Stiffen the thin, arched lid over a drone's parachute. Packed springs push the bag up against the lid with 96 N; a latch at the front holds 52 N of this and a rear hinge the rest. The lid is 158 mm long, about 98 mm wide inside at the front and 57 mm at the rear, and its edge hangs 1.9 mm above a flat plywood rim. From the lid's front edge and the rim's top: the latch's tab, 3 mm thick with an arm 6 mm high, enters on the centre line 10 mm back and 11 mm up; the bag fills the space from 20 to 146 mm back, to within 5.5 mm of the pod's inner sides; and a 15 mm tape leaves under each side 36 mm back. The lid must lift off these tapes. Make 100 a year.

An arched sheet pushed from below spreads at its feet and lifts at its edges. The part therefore closes the arch at both ends and lines it between. It follows a double curve and takes a tab inside a web, so it is printed in PA12.

The front web is 6 mm thick and about 22 mm high in the middle, with a slot 3.3 x 6.3 mm for the tab's arm. As a beam 98 mm wide with 52 N in the middle it carries 1.27 N m, which is about 3 MPa at the slot. The rear web, 3 mm thick, takes the hinge's share. Both stand clear of the bag's length.

Between them a 2 mm liner is bonded under the lid and spreads the bag's push. The frame's foot stands on the rim, so the lid's own edge carries nothing. Notches 18 mm wide and 2.2 mm high, open below, let the tapes out and the lid up.

CAD program (FreeCAD, mm):

```python
"""Lid frame. It rests on the rim and lines the lid, against the bag's push. Two webs close its arch: the front one takes the tab's pull,
the rear one the hinge's. The bridle, whose two legs are the tapes, lies in notches that are open below, so the lid lifts off it.
y runs aft and z up: the lid's front edge is at y = 332, and the rim's top at z = 0."""

import math
import FreeCAD as App
import Part
from FreeCAD import Vector

PLY = 3
POD_GLUE = 0.1
SLOT_PLAY = 0.15
WING_APEX = (0, -398, 194)
INCIDENCE = 3
ROOT_CHORD = 440
POD_ROWS = [(-545, 81, 53, 215, 2), (-525, 80, 55, 215, 2), (-480, 75, 63, 217, 2.1), (-430, 69, 73, 221, 2.3),
            (-300, 62, 86, 232, 2.6), (-150, 62, 90, 234, 2.6), (0, 59, 99, 226, 2.6), (120, 51, 109, 212, 2.5),
            (220, 35, 122, 198, 2.3), (290, 24, 136, 188, 2), (330, 22, 140, 184, 2), (370, 22, 140, 184, 2)]
ROOT_BLEND = 0.15
POD_WALL = 1.3
DECK_AT = (0, -300, 217)
LID = (332, 490)
LID_FOOT, LID_FRAME_T, LID_LINER, LID_WEBS, BRIDLE_Y, BRIDLE_W = 0.8, 4, 2, (6, 3), 368, 15  # the bridle leaves under the lid's edge
RIM_TOP = -1.1
LATCH_AT = (0, 41, 184)
TAB_T = 3
TAB_ARM = (25, 6)
BAY_IN = 5.5


def sin(degrees):
    return math.sin(math.radians(degrees))


def cos(degrees):
    return math.cos(math.radians(degrees))


def tan(degrees):
    return math.tan(math.radians(degrees))


def steps(first, last, count):
    return [first + (last - first) * k / (count - 1) for k in range(count)]


def curve(points):
    spline = Part.BSplineCurve()
    spline.interpolate(Points=points, Parameters=[float(k) for k in range(len(points))])
    return spline.toShape()


def pod_row(y):
    """Half width, bottom, top and fullness at y, on curves that never overshoot the rows."""
    rates = [[(v - u) / (b[0] - a[0]) for u, v in zip(a[1:], b[1:])] for a, b in zip(POD_ROWS, POD_ROWS[1:])]
    slopes = [rates[0], *([2 * p * q / (p + q) if p * q > 0 else 0 for p, q in zip(a, b)] for a, b in zip(rates, rates[1:])), rates[-1]]
    k = max(i for i, row in enumerate(POD_ROWS[:-1]) if row[0] <= y)
    h = POD_ROWS[k + 1][0] - POD_ROWS[k][0]
    t = (y - POD_ROWS[k][0]) / h
    return [(1 + 2 * t) * (1 - t) ** 2 * a + t * (1 - t) ** 2 * h * p + t * t * (3 - 2 * t) * b + t * t * (t - 1) * h * q
            for a, b, p, q in zip(POD_ROWS[k][1:], POD_ROWS[k + 1][1:], slopes[k], slopes[k + 1])]


def root_blend(y, z):
    """How far the pod's side swells out to meet the wing."""
    ease = lambda t: sin(90 * min(max(t, 0), 1)) ** 2
    back = y - WING_APEX[1]
    reach = 30 + 14 * ease(back / 100) * ease((ROOT_CHORD - back) / 250)
    off = abs(z - WING_APEX[2] + back * tan(INCIDENCE))
    return 1 + ROOT_BLEND * ease((back + 50) / 110) * ease((ROOT_CHORD + 100 - back) / 140) * ease(1 - off / reach)


def pod_point(y, angle, wall):
    half, bottom, top, n = pod_row(y)
    reach = (abs(cos(angle)) ** n + abs(sin(angle)) ** n) ** (-1 / n)
    z = (top + bottom) / 2 + ((top - bottom) / 2 - wall) * reach * sin(angle)
    return Vector((half - wall) * reach * cos(angle) * root_blend(y, z), y, z)


def pod_width(y, z, wall):
    half, bottom, top, n = pod_row(y)
    height = abs(z - (top + bottom) / 2) / ((top - bottom) / 2 - wall)
    return (half - wall) * (1 - height**n) ** (1 / n) * root_blend(y, z)


def pod_points(y, wall, first=-90, last=90):
    return [pod_point(y, angle, wall) for angle in steps(first, last, 33)]


def pod_stations(first, last):
    return steps(first, last, max(round((last - first) / 18), 3) + 1)


def pod_body(first, last, wall):
    wires = [Part.Wire([curve(pod_points(y, wall)), curve(pod_points(y, wall, 90, 270))]) for y in pod_stations(first, last)]
    return Part.makeLoft(wires, True, False, False, 8)


DECK = App.Placement(Vector(*DECK_AT), App.Rotation(Vector(1, 0, 0), -INCIDENCE))


def plan_outline(place, first, last, heights, inset=0):
    """The room inside the pod for a plate that lies between two heights of a place."""
    edge = []
    for y in pod_stations(first, last):
        points = [place.multVec(Vector(0, y, z)) for z in heights]
        edge.append(Vector(min(pod_width(p.y, p.z, POD_WALL + POD_GLUE) for p in points) - inset, y, 0))
    other = [Vector(-p.x, p.y, 0) for p in edge]
    right, left = Part.BSplineCurve(), Part.BSplineCurve()
    right.interpolate(edge)
    left.interpolate(other)
    return Part.Face(Part.Wire([
        right.toShape(),
        Part.LineSegment(edge[-1], other[-1]).toShape(),
        left.toShape(),
        Part.LineSegment(other[0], edge[0]).toShape(),
    ]))


RIM_Z = (RIM_TOP - PLY, RIM_TOP)
LATCH_IN_DECK = DECK.inverse().multVec(Vector(*LATCH_AT))


def under_deck_skin(first, last, lining=0):
    """The room inside the pod between two stations of the deck, in the deck's frame."""
    body = pod_body(DECK_AT[1] + first - 15, DECK_AT[1] + last + 15, POD_WALL + POD_GLUE + lining)
    return body.transformed(DECK.inverse().toMatrix())


ends, front = (LID[0] + 0.5, LID[1] - 2), LATCH_IN_DECK.y - LID_WEBS[0] / 2

room = plan_outline(DECK, front + LID_WEBS[0], ends[1] - LID_WEBS[1], RIM_Z, BAY_IN)
room = room.translated(Vector(0, 0, -1)).extrude(Vector(0, 0, 40))
room = room.common(under_deck_skin(*LID, LID_LINER).translated(Vector(0, 0, -RIM_TOP)))

frame = Part.makeBox(160, ends[1] - ends[0], 40, Vector(-80, ends[0], LID_FOOT - RIM_TOP))
frame = frame.common(under_deck_skin(*LID).translated(Vector(0, 0, -RIM_TOP)))
frame = frame.cut(Part.makeBox(160, 20, 40, Vector(-80, front - 20, LID_FRAME_T)))
foot = plan_outline(DECK, *ends, [LID_FOOT], 0.5).extrude(Vector(0, 0, LID_FOOT - RIM_TOP + 0.2))
frame = frame.fuse(foot).removeSplitter()
frame = frame.cut(room)

slot_w = TAB_T + 2 * SLOT_PLAY
frame = frame.cut(Part.makeBox(slot_w, LID_WEBS[0], TAB_ARM[1] + 2 * SLOT_PLAY,
                               Vector(-slot_w / 2, front, LATCH_IN_DECK.z - RIM_TOP + TAB_ARM[0])))
frame = frame.cut(Part.makeBox(160, BRIDLE_W + 3, LID_FOOT - RIM_TOP + 0.3, Vector(-80, BRIDLE_Y - (BRIDLE_W + 3) / 2, 0)))

result = frame.removeSplitter()
Part.show(result)
```
